We need the panel that closes the back of a robot's cast base and carries its main electrical socket. Measure from the table, on the centre line. The base's rear face is flat, 139 mm wide at the top and 174 high, with a window 114 by 118 centred 89 up. It has M4 threads 61 either side, at 21 and 161 up. The socket is a heavy-duty 16B: cut-out 82 by 35, four M4 screws on 103 by 32, centred 67.5 up. It is screwed on from outside, and nobody can hold a nut behind it. Inside, a battery board with holes on 62 by 32 stands 4 mm off the panel, centred 124 up. The panel needs an earth point inside and another outside, above the socket, for the machine frame's strap. Indoor use, 200 a year.

The panel has to be earthed and has to hold captive threads, so I make it from 2 mm DC01 steel, which takes self-clinching nuts well. It is laser cut flat, with no bends, then powder coated with the earth points and clinch holes masked so that they stay bare.

At 134 by 172 mm it covers the window and stays within the casting's rear face. Four 4.5 mm holes meet the base's threads. Round the 82 by 35 cut-out, four 5.4 mm holes take M4 clinch nuts, so the socket goes on from outside with one key. A fifth nut, 99 mm up and 40 to one side, takes the frame's earth strap. Four 4.2 mm holes hold pressed-in M3 standoffs for the battery board, and a 4 mm hole at 37 mm up takes the inside earth stud. All the nuts and standoffs fall inside the window, clear of the casting.

CAD program (build123d, mm):

```python
"""Rear panel. Origin at table height in its outer face; z points into the base."""

from build123d import *

CLEAR = {3: 3.4, 4: 4.5, 5: 5.5, 6: 6.6, 10: 11}  # clearance holes
PANEL_W, PANEL_H, PANEL_T, Z_PANEL = 134, 172, 2, 87
PANEL_SCREWS = [(y, z) for y in (-61, 61) for z in (21, 161)]
Z_CONNECTOR, CONNECTOR_HOLES, CONNECTOR_CUT = 67.5, (103, 32), (82, 35)  # heavy-duty connector, size 16B
CLINCH = {3: (4.2, 6.3, 1.5), 4: (5.4, 7.9, 2)}  # self-clinching nuts: shank, body, height
EARTH_STUD = (38, 37)
BONDING_SCREW = (-40, 99)  # above the connector, for the machine frame's earth strap
BOARD_HOLES = (62, 32)
Z_BOARD = 124


def grid(size, x=0, y=0):
    return [(x + a * size[0] / 2, y + b * size[1] / 2) for a, b in ((-1, -1), (1, -1), (1, 1), (-1, 1))]


PANEL_NUTS = grid(CONNECTOR_HOLES, y=Z_CONNECTOR) + [BONDING_SCREW]

with BuildPart() as panel:
    with BuildSketch():
        with Locations((0, Z_PANEL)):
            RectangleRounded(PANEL_W, PANEL_H, 2)
        with Locations((0, Z_CONNECTOR)):
            RectangleRounded(*CONNECTOR_CUT, 2, mode=Mode.SUBTRACT)
        for points, d in ((PANEL_SCREWS, CLEAR[4]), (PANEL_NUTS, CLINCH[4][0]), (grid(BOARD_HOLES, y=Z_BOARD), CLINCH[3][0]), ([EARTH_STUD], 4)):
            with Locations(*points):
                Circle(d / 2, mode=Mode.SUBTRACT)
    extrude(amount=PANEL_T)

result = panel.part
```
